Our drone's camera hangs under its belly and is tilted by hand, from level to 60 degrees down. Design what holds it. Datum: the tilt axis, which runs along x, with x = 0 at the camera's centre.

The belly is a flat 19 mm above the axis, with two pilots for 1.7 mm screws 15.9 mm behind it, at x -12 and x 4. The camera is a 33 mm box whose back sweeps a 17.5 mm radius. On its left is a hub: a 27.6 mm ring, 25.6 mm inside, ending at x -23.2, with a 5 mm spigot from x -23.6 to x -25.8. On the spigot go an O-ring, 1.2 mm thick when squeezed, and an 8 mm washer. The hub also has a lug at 9.5 mm radius, 60 degrees long, reaching to x -25.2; with the camera level it runs from straight behind the axis to 60 degrees above that. Use it to end the travel. Knocks on the lens are certain.

The camera is held on one side only, so the bracket runs from the belly down behind the box and round to the hub. I injection mould it in ABS. The drum faces sideways, so it needs a slide from each side; the rest draws vertically.

The arm behind the camera has its inner face 18.3 mm from the axis, 0.8 mm clear of the sweeping box. It is 3.4 x 11 mm with a rounded bend. A push on the lens acts 26.4 mm from the arm's forward leg, so at 40 MPa it yields near 11 x 3.4² / 6 x 40 / 26.4 = 32 N. A knock from below also twists that leg and may yield it sooner, so drop tests must settle it.

The 25.2 mm drum enters the hub's ring by 1 mm, which hides the joint. A 5.2 mm bore carries the spigot, in a 1 mm plate with an 8.8 mm recess for O-ring and washer. Ribs stiffen the drum's floor. Two 60 degree sectors leave the lug exactly 60 degrees to move.

The part in CadQuery (millimetres):

```python
"""Camera bracket, built about the tilt axis: x = 0 at the camera's centre, y to the rear, z up.

BELLY, TILT_Y, TILT_Z, BRACKET_Y and the y of BRACKET_SCREWS count from the drone's centre, at the seam of its shells.
"""

import math
import cadquery as cq

FINE_DRAFT = 0.6  # bosses, ribs and bores
PLAY = 0.2
BELLY = -21
SCREW_CLEAR = 1.9
TILT_Y, TILT_Z, TILT_RANGE = -29.5, -40, 60
HUB_RING_X = -23.2
DRUM_D = 25.2
DRUM_X = -28.6
DRUM_WALL = 1
PIVOT_D = 5
PIVOT_X = -23.6
PIVOT_RECESS_D = 8.8
STOP_R = 9.5
STOP_ANGLE = 60
STOP_THICK = 1.2
BRACKET_X, BRACKET_Y, BRACKET_THICK, BRACKET_WIDE, BRACKET_FOOT = -4, -10.1, 2.2, 26, 6.2  # upright and foot
CRANK_THICK, CRANK_HIGH, CRANK_BEND, CRANK_END = 3.4, 11, 3.5, -2  # from the drum round the back of the camera
DRUM_RIBS, DRUM_RIB_HIGH = 4, 2.1
BRACKET_SCREWS = ((-12, -13.6), (4, -13.6))


def tan(degrees):
    return math.tan(math.radians(degrees))


def cone(d, x0, x1, draft):
    """A round feature on the tilt axis, d across at x0, that narrows toward x1 by its draft."""
    r0, r1 = d / 2, d / 2 - abs(x1 - x0) * tan(draft)
    return cq.Workplane(obj=cq.Solid.makeCone(r0, r1, abs(x1 - x0), cq.Vector(x0, 0, 0), cq.Vector(x1 - x0, 0, 0)))


def drum_rib(width):
    """A rib on the drum's floor, from the pivot toward +y, that narrows by its draft."""
    return (
        cq.Workplane("YZ", origin=(floor, DRUM_D / 4, 0))
        .rect(rib, width)
        .extrude(DRUM_RIB_HIGH, taper=FINE_DRAFT)
    )


def stop_sector(start, x0, x1):
    """A lug of the tilt stop, from x0 to x1 along the tilt axis; start counts from +y toward +z."""
    tip, root = STOP_THICK / 2, STOP_THICK / 2 + abs(x1 - x0) * tan(FINE_DRAFT)
    return (
        cq.Workplane("XY")
        .polyline([(x0, STOP_R - root), (x1, STOP_R - tip), (x1, STOP_R + tip), (x0, STOP_R + root)])
        .close()
        .revolve(STOP_ANGLE, (0, 0, 0), (1, 0, 0))
        .rotate((0, 0, 0), (1, 0, 0), start)
    )


reach, top, outer = BRACKET_Y - TILT_Y, BELLY - TILT_Z, DRUM_X + 0.5
back, start = reach - BRACKET_THICK / 2 + CRANK_THICK, DRUM_D / 2 - 3.5
rib, floor = DRUM_D / 2 - DRUM_WALL, DRUM_X + DRUM_WALL
bend = CRANK_BEND + CRANK_THICK  # outside of the crank's bend

crank = (
    cq.Workplane("XY")
    .moveTo(outer, start)
    .lineTo(outer + CRANK_THICK, start)
    .lineTo(outer + CRANK_THICK, back - bend)
    .tangentArcPoint((CRANK_BEND, CRANK_BEND))
    .lineTo(CRANK_END, back - CRANK_THICK)
    .lineTo(CRANK_END, back)
    .lineTo(outer + bend, back)
    .tangentArcPoint((-bend, -bend))
    .close()
    .extrude(CRANK_HIGH / 2, taper=1)
    .mirror("XY", union=True)
)

upright = (
    cq.Workplane("XY", origin=(BRACKET_X, reach, 0))
    .rect(BRACKET_WIDE, BRACKET_THICK)
    .workplane(offset=top)
    .moveTo(0, -0.25)
    .rect(BRACKET_WIDE - 0.4, BRACKET_THICK)
    .loft()
)

foot = (
    cq.Workplane("XY", origin=(BRACKET_X, reach - BRACKET_FOOT / 2, top - BRACKET_THICK))
    .box(BRACKET_WIDE - 0.4, BRACKET_FOOT, BRACKET_THICK, centered=(True, True, False))
    .edges("|Z and <Y")
    .fillet(2)
)

screws = (
    cq.Workplane("XY", origin=(0, -TILT_Y, top - 2 * BRACKET_THICK))
    .pushPoints(BRACKET_SCREWS)
    .circle(SCREW_CLEAR / 2)
    .extrude(2 * BRACKET_THICK)
)

bracket = (
    cq.Workplane("YZ", origin=(DRUM_X, 0, 0))
    .circle(DRUM_D / 2)
    .extrude(HUB_RING_X + 1 - DRUM_X)
    .faces("<X")
    .edges()
    .chamfer(0.4)
    .union(crank)
    .union(upright)
    .union(foot)
    .cut(screws)
    .cut(cone(DRUM_D - 2 * DRUM_WALL, HUB_RING_X + 1, floor, 1))
    .union(cone(PIVOT_RECESS_D + 2 * DRUM_WALL, floor, PIVOT_X, 1))
)
for i in range(DRUM_RIBS):
    bracket = bracket.union(drum_rib(DRUM_WALL).rotate((0, 0, 0), (1, 0, 0), i * 360 / DRUM_RIBS))
bracket = bracket.union(drum_rib(CRANK_HIGH - 1))  # the crank runs on to the pivot

bore = cq.Workplane("YZ", origin=(DRUM_X, 0, 0)).circle((PIVOT_D + PLAY) / 2).extrude(HUB_RING_X - DRUM_X)
bracket = bracket.cut(cone(PIVOT_RECESS_D, DRUM_X, PIVOT_X - DRUM_WALL, 1)).cut(bore)

for start in (-STOP_ANGLE, STOP_ANGLE + TILT_RANGE):
    bracket = bracket.union(stop_sector(start, floor, HUB_RING_X + 1))

result = bracket
```
